A robot's spine joins head, arms and computer to its waist plate. Datum: trunk axis on that plate's top; x left, y back, z up.

- Plate: M3 nuts at x ±21, y −20 and 24; window 33.6 × 17.6 at y −11, in which the harness's ten-way plug needs a clear way of 30 × 14.
- Shoulder bearing units: seats at x ±49, axis z 160.8. Neck unit: seat at z 179.3. Each has a 37 mm body and two M3 screws 46 apart, along y at the shoulders, along x at the neck.
- Three servos, 28.5 × 46.5 × 34, drive them: horn faces at x ±50.5 and z 162.8. Couplings forgive 0.6 mm.
- Computer: underside y 10.25, M2.5 at x ±24.5, z 49.8 and 107.8; card reached from behind.
- Shells: M3 at x ±38, z 48.8, and x ±34.5, z 177.3.

Worst load: 55 N upward at x 119, on an arm held out sideways. 40 a year.

Three servos, three bearing units and a computer must keep their places to one another, and the couplings forgive 0.6 mm. One piece printed in PA12 powder does that without machining or a stack of brackets.

A 3 mm wall behind the computer is the backbone, 5 mm thick behind the shoulder servos, with two 4.5 mm ribs down its back. The bearing units sit on faces 6 mm thick, and a low fence round each screw ear locates them.

The pull on an arm gives 55 N × 70 mm = 3.85 N m at a shoulder face. Over the 18.5 mm radius of the unit's body, that pulls each of its two inserts with 104 N.

The front insert sits on a lug in front of the servo's opening. If the lug hung only from the strip over that opening, 7 mm high and 6 mm thick, 104 N × 23 mm = 2.4 N m would give 57 MPa there, more than the 48 MPa of printed PA12. So a 3 mm wall ties each front lug to the neck's seat. It runs across the front of the shoulder servo at y −17.5 to −14.5, x 16 to 49 and z 150 to 172, and between x 16 and 29 on up into the seat, which reaches forward to y −17.5 there. That joint, 13 mm wide and 3 mm thick, takes up to half the load: 27.5 N × 96.5 mm = 2.65 N m gives 32 MPa, counting the groove, 0.7 mm deep, that lets a driver down to the front foot screw.

Alone, each wall would twist its side of the seat, 13 × 6 mm, with some 23 MPa in shear, and more at the hole for the neck unit's insert. So a band 14 mm high, z 150 to 164, joins the two walls in front of the neck's servo, and the head's leads pass over it. Even if all of that half went through the band, 27.5 N × 103 mm = 2.83 N m would give 29 MPa.

The shoulder servos slide in from the sides and the neck's from behind. A collar lines the plate's window, which protects the harness and locates the frame. A window behind the computer gives access to its card.

CAD program (CadQuery, mm):

```python
"""Chest frame. The spine that carries three servos, their three cartridges (the bearing units), the computer and both shells.

The origin lies on the trunk's axis at the height of the table, 133.2 under the waist plate's top.
"""

import math
import cadquery as cq

BODY_Y = 30  # from the robot's axle back to the trunk's axis; FOOT_SCREWS are measured from the axle
WAIST_Z = 163
PITCH_Z = 294  # shoulder pitch axis
FIT = 0.25
M25_CLEAR = 2.9
M3_CLEAR = 3.4
M25_HEAD = 5.2
M3_HEAD = 6.4
M3_INSERT = 4
LARGE = dict(wide=28.5, head=11.25, tail=35.25, deep=34, rise=2, horn=20.5, circle=16, socket=((-29, -14), (-33, -29)))
LARGE_SIDE_HOLES = [(y, z) for y in (-4, -28) for z in (-13, -25)]  # M2.5 in metal inserts, in both flanks
LARGE_BACK_HOLES = [(x, y) for x in (-11, 11) for y in (8, -32)]  # M2.5 in metal inserts
PAN_Z, PITCH_X = 296, 50.5  # the horns' faces
HOUSING_D = 37
HOUSING_START = -1.5
FLANGE_EAR = 4
FLANGE_HOLES = [(-23, 0), (23, 0)]
FLANGE_POST = 6
FENCE = 1.5
NECK_RISE = 18  # the neck's cartridge stands so much further from its horn, and the head's leads come in under it
FLOOR, FLOOR_Z, PLATE = 4, 26.7, 2.5  # the robot's floor plate: thickness, and its underside over the table; the waist plate's thickness
DECK_Z = FLOOR_Z + FLOOR
STANDOFF_L = 100
WAIST_PLATE_Z = DECK_Z + STANDOFF_L
FOOT_Z, FOOT = WAIST_PLATE_Z + PLATE, 4
FOOT_SCREWS = [(x, BODY_Y + y) for x in (-21, 21) for y in (-20, 24)]
BULKHEAD_Y, BULKHEAD = LARGE["wide"] / 2, 3
SIDE_X, NECK_Z = PITCH_X + HOUSING_START, PAN_Z + NECK_RISE + HOUSING_START  # the faces that take the cartridges
BULKHEAD_OUTLINE = [(30, FOOT_Z), (30, 170), (42.5, 177), (42.5, 200), (SIDE_X, 258), (SIDE_X, NECK_Z), (39, 315.5), (29, 315.5), (29, NECK_Z)]
SIDE_OUTLINE = [(-14.5, -16), (-23.4, -16), (-29, -5), (-29, 6), (-18, 18.5), (18, 18.5), (29, 6), (29, -8), (17, -36), (14.5, -36)]  # y, and height over the pitch axis
NECK_DECK, NECK_DECK_HOLE, TOP_BEAM = (58, (-9, 19)), 28, (30.5, (PAN_Z + 1, 304.5))  # width and y; the beam over the pan servo: back, and z
FRONT_WALL, DECK_REACH = 3, (16, 29)  # the wall in front of the servos; between these x the neck's deck reaches forward to it
FRONT_WALL_OUTLINE = [(SIDE_X, 283.2), (SIDE_X, 305.2), (DECK_REACH[1], 305.2), (DECK_REACH[1], NECK_Z), (DECK_REACH[0], NECK_Z), (DECK_REACH[0], 297.2)]  # over the arm leads' ties, under the chest's posts and the head's leads
FOOT_SIZE, FOOT_SINK, GUSSET, USB_WELL = (52, 55), 1, 2.5, ((10.5, 27.5), (-8.5, 9.5))  # the foot is open under the computer's outer USB sockets
WING, WING_OUTLINE = 2, [(14, 222), (30, 236), (30, 250), (45, 250), (47, 258), (47, 300), (14, 300)]  # the bulkhead is so much thicker behind each pitch servo
SHELL_SCREWS = [(-38, 182), (38, 182), (-34.5, 310.5), (34.5, 310.5)]
PAN_BAR = 6.5  # the two bars under the pan servo
LEAD_SLOT, CARD_WINDOW = (36, 225), (190, 253)  # x and z of the slots for the leads to the back; the window behind the computer, bottom and top
COMPUTER_Z, COMPUTER_POST, COMPUTER_HOLES = 212, 4, [(x, y) for x in (-24.5, 24.5) for y in (-29, 29)]  # Raspberry Pi: M2.5 at 58 x 49
HARNESS_WAY, HARNESS_Y, LINER = (30, 14), -11, 1.5  # passes a ten-way plug; the frame's collar that lines the waist plate's window
WAIST_TIE, HEAD_TIE, ARM_TIE = (-11, HARNESS_Y + 9, FOOT_Z + FOOT + 4), (0, -18.5, PAN_Z - 31.5), (37.5, -20.2, PITCH_Z - 16)  # posts for the cable ties
UP = (0, 0, 1)
FRONT = (0, -1, 0)
BACK = (0, 1, 0)
HERE = cq.Location()


def facing(at, out, up=None):
    """A place at a point with its z along out, and its y toward up."""
    up = cq.Vector(up or (BACK if abs(out[2]) > 0.99 else UP))
    out = cq.Vector(out)
    return cq.Location(cq.Plane(cq.Vector(at), up.cross(out), out))


def copies(places, shape):
    """The shape, repeated at each place."""
    places = places if isinstance(places, list) else [places]
    return cq.Workplane().newObject([shape.val().moved(p) for p in places])


def rod(places, d, z0, z1):
    """A boss or a hole along z of each place."""
    return copies(places, cq.Workplane("XY", origin=(0, 0, z0)).circle(d / 2).extrude(z1 - z0))


def block(x, y, z, places=HERE):
    """A box between the limits x, y and z; a single number is a width about the middle."""
    (x0, x1), (y0, y1), (z0, z1) = [sorted(v) if isinstance(v, tuple) else (-v / 2, v / 2) for v in (x, y, z)]
    return copies(places, cq.Workplane("XY", origin=(x0, y0, z0)).box(x1 - x0, y1 - y0, z1 - z0, centered=False))


def screw_hole(places, d, head, under, over=60):
    """A clearance hole under the head's face at z = 0, and a counterbore over it."""
    outline = [(0, -under), (d / 2, -under), (d / 2, 0), (head / 2, 0), (head / 2, over), (0, over)]
    return copies(places, cq.Workplane("XZ").polyline(outline).close().revolve(360, (0, 0, 0), (0, 1, 0)))


def slab(plane, outline, z0, z1):
    """A polygon on the plane, extruded from z0 to z1."""
    return cq.Workplane(plane).workplane(offset=z0).polyline(outline).close().extrude(z1 - z0)


def rounded(width, height, r):
    """A rectangle with round corners."""
    return cq.Sketch().rect(width, height).vertices().fillet(r)


def both_sides(half):
    """A symmetric outline from its +x half."""
    return [*half, *[(-u, v) for u, v in half[::-1] if u]]


def spots(points, z=0):
    return [cq.Location((x, y, z)) for x, y in points]


PAN_HORN = facing((0, 0, PAN_Z), UP, FRONT)
PITCH_HORNS = {s: facing((s * PITCH_X, 0, PITCH_Z), (s, 0, 0)) for s in (1, -1)}
HOUSINGS = [*PITCH_HORNS.values(), PAN_HORN * cq.Location((0, 0, NECK_RISE))]
HOUSING_POSTS = [h * p for h in HOUSINGS for p in spots(FLANGE_HOLES, HOUSING_START)]


def servo_back(horn, servo, out=0):
    """The point of a servo's back on the horn's axis, facing away from it."""
    return horn * cq.Location((0, 0, 0), (0, 1, 0), 180) * cq.Location((0, 0, servo["rise"] + servo["deep"] + out))


def flank_screws(horn, flank):
    """The heads of the four screws in a large servo's flank."""
    return [horn * facing((flank * (LARGE["wide"] / 2 + BULKHEAD), y, z), (flank, 0, 0)) for y, z in LARGE_SIDE_HOLES]


PITCH_SCREWS = [p for s in (1, -1) for p in flank_screws(PITCH_HORNS[s], s)]
PAN_SCREWS = [servo_back(PAN_HORN, LARGE, BULKHEAD) * p for p in spots(LARGE_BACK_HOLES)]
SHELL_POSTS = [facing((x, BULKHEAD_Y, z), BACK) for x, z in SHELL_SCREWS]
COMPUTER = facing((0, BULKHEAD_Y - COMPUTER_POST, COMPUTER_Z), FRONT)
TIE_POSTS = [(cq.Location(WAIST_TIE), 4), (cq.Location(HEAD_TIE), 5.5), *[(facing((s * ARM_TIE[0], *ARM_TIE[1:]), (-s, 0, 0)), 6.5) for s in (1, -1)]]


def flange_fence():
    """The fences round the ends of the joint housing's flange: two ears on tangents to its body."""
    x, ear = FLANGE_HOLES[-1][0], FLANGE_EAR + 0.2
    outer = ear + FENCE
    cos = (HOUSING_D / 2 - FLANGE_EAR) / x
    sin = math.sqrt(1 - cos**2)
    return (
        cq.Workplane("XY", origin=(0, 0, HOUSING_START))
        .moveTo(x, -outer)
        .threePointArc((x + outer, 0), (x, outer))
        .lineTo(x, ear / sin)
        .lineTo(x + ear * cos, ear * sin)
        .threePointArc((x + ear, 0), (x + ear * cos, -ear * sin))
        .lineTo(x, -ear / sin)
        .close()
        .extrude(FENCE)
        .mirror("YZ", union=True)
    )


back, half = BULKHEAD_Y + BULKHEAD, BULKHEAD_OUTLINE[0][0]
shelf = PAN_Z - LARGE["rise"] - LARGE["deep"]
bars, (socket_z, socket_x) = shelf - BULKHEAD, LARGE["socket"]
feet = spots([(x, y - BODY_Y) for x, y in FOOT_SCREWS], FOOT_Z)
posts = [COMPUTER * p for p in spots(COMPUTER_HOLES)]

frame = slab("XZ", both_sides(BULKHEAD_OUTLINE), -back, -BULKHEAD_Y)
frame = frame.union(cq.Workplane("XY", origin=(0, 2.5, FOOT_Z)).placeSketch(rounded(*FOOT_SIZE, 4)).extrude(FOOT))
frame = frame.union(cq.Workplane("XY", origin=(0, 1.25, FOOT_Z)).placeSketch(rounded(2 * half, 32, 2)).extrude(FOOT))

# the waist harness passes a collar, which also locates the frame
collar, way = [
    cq.Workplane("XY", origin=(0, HARNESS_Y, WAIST_PLATE_Z - 1))
    .placeSketch(rounded(HARNESS_WAY[0] + 2 * grow, HARNESS_WAY[1] + 2 * grow, 3 + grow))
    .extrude(1 + PLATE + FOOT)
    for grow in (LINER, 0)
]
frame = frame.union(collar).cut(way)
frame = frame.cut(block(*USB_WELL, (FOOT_Z, FOOT_Z + FOOT)))

for s in (1, -1):
    gusset = [(-13, FOOT_Z + 1), (BULKHEAD_Y, FOOT_Z + 1), (BULKHEAD_Y, WAIST_Z - 7), (-13, FOOT_Z + FOOT)]  # beside the USB sockets
    rib = [(back, FOOT_Z + 1), (30, FOOT_Z + 1), (30, 195), (26, 203), (26, bars), (back, bars)]
    frame = (
        frame.union(slab("YZ", gusset, s * (half - GUSSET), s * half))
        .union(slab("YZ", rib, s * 12 - 2.25, s * 12 + 2.25))
        .union(slab("XZ", [(s * x, z) for x, z in WING_OUTLINE], -back - WING, -back + 1))
        .union(slab("YZ", [(y, PITCH_Z + z) for y, z in SIDE_OUTLINE], s * (SIDE_X - FLANGE_POST), s * SIDE_X))  # side plate, for the shoulder's cartridge
        .cut(block((0, s * (PITCH_X + socket_x[1] + 0.3)), 60, (PITCH_Z + socket_z[0] - 2, PITCH_Z + socket_z[1] + 2)))  # uncovers the pitch servo's rear socket
    )

frame = frame.cut(block(2 * SIDE_X, (-BULKHEAD_Y - FIT, BULKHEAD_Y), (bars, PITCH_Z + LARGE["head"] + FIT)))  # the pitch servos slide in from the sides
frame = frame.cut(block(LARGE["wide"] + 2 * FIT, 60, (shelf, TOP_BEAM[1][0])))  # and the pan servo from behind
frame = frame.union(block(2 * SIDE_X - FLANGE_POST, (back, TOP_BEAM[0]), TOP_BEAM[1]))
frame = frame.union(block(*NECK_DECK, (NECK_Z - FLANGE_POST, NECK_Z)))
frame = frame.cut(rod(HERE, NECK_DECK_HOLE, NECK_Z - FLANGE_POST, NECK_Z))  # open to the front, for the head's leads
frame = frame.union(slab("XZ", both_sides(FRONT_WALL_OUTLINE), BULKHEAD_Y + FIT, BULKHEAD_Y + FIT + FRONT_WALL))  # ties the side plates' front lugs to the deck; the driver's way to the front feet grooves it
for s in (1, -1):
    frame = frame.union(block((s * DECK_REACH[0], s * DECK_REACH[1]), (-BULKHEAD_Y - FIT - FRONT_WALL, NECK_DECK[1][0]), (NECK_Z - FLANGE_POST, NECK_Z)))
frame = frame.union(copies(HOUSINGS, flange_fence()))
frame = frame.cut(rod(HOUSING_POSTS, M3_INSERT, -FLANGE_POST, 0))

(x, front), (_, rear) = [(abs(x), -y) for x, y in LARGE_BACK_HOLES[:2]]
frame = frame.union(block(PAN_BAR, (front - PAN_BAR / 2, rear + PAN_BAR / 2), (bars, shelf), spots([(-x, 0), (x, 0)])))
frame = frame.union(block(2 * x, PAN_BAR - 1.5, (bars, shelf), spots([(0, front)])))
frame = frame.union(block(8, (HEAD_TIE[1], front), (bars, shelf)))
for place, d in TIE_POSTS:
    frame = frame.union(rod(place, d, -7.5, 4.5))
    frame = frame.union(block(2.5, (0, d / 2 + 1.2), (2.5, 4.5), place))  # keeps the tie on
frame = frame.union(rod(posts, 7, -COMPUTER_POST - BULKHEAD - 1.5, 0))
frame = frame.cut(rod(posts, 3.5, -10, 0))  # M2.5 inserts

# air behind the computer, the way to its memory card with the back off, and ways for the leads
frame = frame.cut(
    cq.Workplane("XZ", origin=(0, BULKHEAD_Y, sum(CARD_WINDOW) / 2))
    .placeSketch(rounded(18, CARD_WINDOW[1] - CARD_WINDOW[0], 4))
    .extrude(-BULKHEAD)
)
frame = frame.cut(
    cq.Workplane("XZ", origin=(0, BULKHEAD_Y, 0))
    .pushPoints(both_sides([LEAD_SLOT]))
    .slot2D(44, 9, 90)
    .extrude(-BULKHEAD)
)

frame = frame.cut(screw_hole(PITCH_SCREWS, M25_CLEAR, M25_HEAD, BULKHEAD, WING))
frame = frame.cut(rod(PAN_SCREWS, M25_CLEAR, -BULKHEAD, 0))
frame = frame.cut(rod(SHELL_POSTS, M3_CLEAR, 0, BULKHEAD))
frame = frame.cut(screw_hole([p * cq.Location((0, 0, FOOT - FOOT_SINK)) for p in feet], M3_CLEAR, M3_HEAD, FOOT, NECK_Z - FOOT_Z))  # a driver reaches the rear two through the beam

result = frame
```
